- Links two small drives in a robot's shoulder: one swings the arm sideways, the next twists it.
- Datum: where the fore-and-aft swing axis crosses the upright arm axis; y backward, z up.
- Swing drive's flange: faces forward at y −28. Twist drive's flange: faces up at z −51.
- Each flange has three M3 threads and three 3 mm dowels, alternating every 60° on a 22 mm circle. One dowel points down on the first flange, and forward on the second.
- A fixed shell of 40 mm radius surrounds the swing axis behind y −27.
- A cover in front takes M3 screws at x ±9, z −34; it leaves room to y −39.
- Load: 35 N m about the cross axis, 32 N m about each drive's own.
- Both shoulders: 60 a year.

The two flanges stand at right angles, so the yoke is an angle milled from one block; a joint in its corner would sit where the bending is high.

Both legs are 6 mm thick. The upright is 34 mm wide and rounded about the swing axis. At the two cover threads only 28 mm of width is left: 35,000 / (28 × 6² / 6) = 208 MPa. That is too near the yield of 6061, but less than half that of 7075.

The inner corner has a radius of 3 mm along the upright's whole width. Bending there is 35,000 / (34 × 6² / 6) = 172 MPa; a sharp corner would at least double it, and the arm's swing loads it at every stride, so a crack could start there. The radius, half the leg's thickness, adds only about half: 172 × 1.5 = 258 MPa, about half the yield of 7075. That is at the peak of 35 N m. Bent to and fro at every stride, 7075 bears only about 160 MPa, here 35 × 160 / 258 = 22 N m. Swinging the arm, about 2 kg at 0.25 m, by 45° each way 1.4 times a second takes 2 × 0.25² × 0.79 × 8.8² = 8 N m, so the corner lasts. The radius reaches up to z −42, still 2 mm below the fixed shell.

The base's top lies at z −45 and passes 5 mm below the fixed shell. Its front is as wide as the upright, and its back is rounded at 33 mm radius.

Dowels place the yoke on both drives, and the screws only clamp. The piece is symmetrical about the arm's middle plane, so one version serves both shoulders.

CAD program (FreeCAD, mm):

```python
"""Shoulder yoke."""

import math
import FreeCAD as App
import Part
from FreeCAD import Vector

DOWEL_PLAY = 0.03
CLEARANCE = {2: 2.4, 2.5: 2.9, 3: 3.4, 4: 4.5, 5: 5.5, 6: 6.6, 8: 9}
ARM_PROUD = 6
ARM_OUT = (22, 3, 3)  # bolt circle, thread, number of screws
ROLL_DRIVE_Y = -22
ARM_PLATE = 6  # brackets
YOKE_Z, YOKE_R = -45, 33  # top of the yoke's base
YOKE_CORNER = 3  # radius between upright and base
YOKE_COVER_SCREWS = [(-9, -34), (9, -34)]
X, Y, Z = Vector(1, 0, 0), Vector(0, 1, 0), Vector(0, 0, 1)


def polar(r, angle):
    return r * math.cos(math.radians(angle)), r * math.sin(math.radians(angle))


def bolt_circle(d, count, start):
    return [polar(d / 2, start + 360 * k / count) for k in range(count)]


def pad(points, middle, direction):
    """Extrudes an outline of straight lines, closed by an arc from the last point through middle to the first."""
    lines = Part.makePolygon(points)
    arc = Part.Arc(points[-1], middle, points[0]).toShape()
    return Part.Face(Part.Wire(lines.Edges + [arc])).extrude(direction)


def output_seat(origin, u, v, down):
    """In a link's hub: holes for the screws and dowels of a module's output flange."""
    circle, thread, count = ARM_OUT
    holes = []
    for start, d in ((60, CLEARANCE[thread]), (0, thread + DOWEL_PLAY)):
        for a, b in bolt_circle(circle, count, start):
            holes.append(Part.makeCylinder(d / 2, ARM_PLATE, origin + u * a + v * b, down))
    return holes


YOKE_FACE = ROLL_DRIVE_Y - ARM_PROUD


def make_shoulder_yoke():
    front, base = YOKE_FACE - ARM_PLATE, YOKE_Z - ARM_PLATE
    y, z, r = YOKE_FACE, YOKE_Z, YOKE_CORNER

    # base: its sides run from the upright's corners tangent to the round end
    way = math.atan2(front, 17) + math.acos(YOKE_R / math.hypot(17, front))
    tx, ty = polar(YOKE_R, math.degrees(way))
    plate = pad([Vector(-tx, ty, base), Vector(-17, front, base), Vector(17, front, base), Vector(tx, ty, base)],
                Vector(0, YOKE_R, base), Z * ARM_PLATE)

    upright = pad([Vector(-17, front, 0), Vector(-17, front, z), Vector(17, front, z), Vector(17, front, 0)],
                  Vector(0, front, 17), Y * ARM_PLATE)

    # the inner corner's radius, as wide as the upright
    outline = [(y, z + r), (y, z + 2 * r), (front, z + 2 * r), (front, base), (y + 2 * r, base), (y + 2 * r, z), (y + r, z)]
    bend = r - r * math.sqrt(0.5)
    corner = pad([Vector(-17, v, w) for v, w in outline], Vector(-17, y + bend, z + bend), X * 34)

    yoke = plate.multiFuse([upright, corner]).removeSplitter()

    holes = output_seat(Vector(0, front, 0), -Z, X, Y)
    holes += output_seat(Vector(0, 0, YOKE_Z), -Y, X, -Z)
    holes += [Part.makeCylinder(3 / 2, ARM_PLATE, Vector(u, front, w), Y) for u, w in YOKE_COVER_SCREWS]
    return yoke.cut(holes).removeSplitter()


result = make_shoulder_yoke()
Part.show(result)
```
